The breaker's auxiliary switch must turn about 90° while the main shaft turns only 14.4°. A fork on the main shaft does the driving, through a Ø8 pin that your crank carries.

Measure from the switch's axis. The main shaft's axis is 166 mm behind and 213 mm above it, which is 270 mm away. The fork's swing is symmetrical about the line between the two, and with the breaker open the pin stands in front of that line. The switch has a Ø8 shaft with a Ø3 cross hole, which lies level from front to rear when the breaker is open. The hole's axis is 6 mm from the fork's face and 12 mm from the switch's flange.

Along the shaft, 18 mm is free between the fork and the switch's flange. The fork is 8 mm thick, with a slot of 8.3 mm, and the pin must cross all of it.

Loads are light but sudden, at every operation. Indoor use. Yearly need: 400.

The crank's length sets the gearing. For 90° at the switch it should be 270 × sin 7.2° / sin (45° + 7.2°) = 42.8 mm; 43 mm gives 89°.

A flat lever does this, laser cut from 10 mm S235, reamed, drilled across and zinc plated. With 18 mm free, it can stand 1 mm off the fork and still clear the flange by 7.

The thickness serves both ends. It grips 10 mm of a 22 mm dowel, pressed into a 7.98 mm hole, and leaves 12 mm standing out to cross the gap and the fork. At the hub, a 3 mm spring pin passes through the middle of the thickness, with 3.5 mm of steel on each side.

That cross hole and the arm enclose 83°, so the pin stands in the right place when the shaft's hole lies level. The Ø18 hub leaves 5 mm of wall round the shaft, and the Ø16 eye 4 mm round the dowel.

The part in build123d (millimetres):

```python
"""Switch crank."""

from math import acos, asin, atan2, cos, degrees, dist, radians, sin
from build123d import *

press = 0.02  # what a seat for a dowel or a bearing is made under its size
gap, wipe = 20, 5
main_at = (100, 472)
crank_r = 100
half_swing = degrees(asin((gap + wipe) / 2 / crank_r))
switch_at = (266, 259)
switch_crank_r = 43
X, Y, Z = Vector(1, 0, 0), Vector(0, 1, 0), Vector(0, 0, 1)


def polar(r, angle, centre=(0, 0)):
    return centre[0] + r * cos(radians(angle)), centre[1] + r * sin(radians(angle))


def bearing_of(a, b):
    """The angle at which b lies from a."""
    return degrees(atan2(b[1] - a[1], b[0] - a[0]))


switch_swing = degrees(asin(dist(main_at, switch_at) / switch_crank_r * sin(radians(half_swing)))) - half_swing
switch_crank_angle = bearing_of(switch_at, main_at) - switch_swing


def across(axis, at):
    return {"X": Plane.YZ.offset(at), "Y": Plane.XZ.offset(-at), "Z": Plane.XY.offset(at)}[axis]


def pad(sketch, axis, start, end, mode=Mode.ADD, draft=0):
    way = {"X": X, "Y": Y, "Z": Z}[axis] * (1 if end > start else -1)
    faces = [face if face.normal_at().dot(way) > 0 else -face for face in (across(axis, start) * sketch).faces()]
    extrude(faces, amount=abs(end - start), dir=way, taper=draft, mode=mode)


def cut(sketch, axis, start=-2000, end=2000, draft=0):
    pad(sketch, axis, start, end, Mode.SUBTRACT, draft)


def discs(d, *spots):
    with BuildSketch(mode=Mode.PRIVATE) as sketch:
        with Locations(*(spots or [(0, 0)])):
            Circle(d / 2)
    return sketch.sketch


def lever(a, ra, b, rb):
    """Two round ends and their tangents."""
    way, spread = bearing_of(a, b), degrees(acos((ra - rb) / dist(a, b)))
    a1, a2, b1, b2 = (polar(r, way + s * spread, c) for c, r in ((a, ra), (b, rb)) for s in (1, -1))
    return Sketch([Face(Wire([Edge.make_three_point_arc(a1, polar(ra, way + 180, a), a2), Edge.make_line(a2, b2),
                              Edge.make_three_point_arc(b2, polar(rb, way, b), b1), Edge.make_line(b1, a1)]))])


eye = polar(switch_crank_r, switch_crank_angle)
with BuildPart() as part:
    pad(lever((0, 0), 9, eye, 8) - discs(8) - discs(8 - press, eye), "Y", 0, 10)
    cut(discs(3, (5, 0)), "X")

result = part.part
```
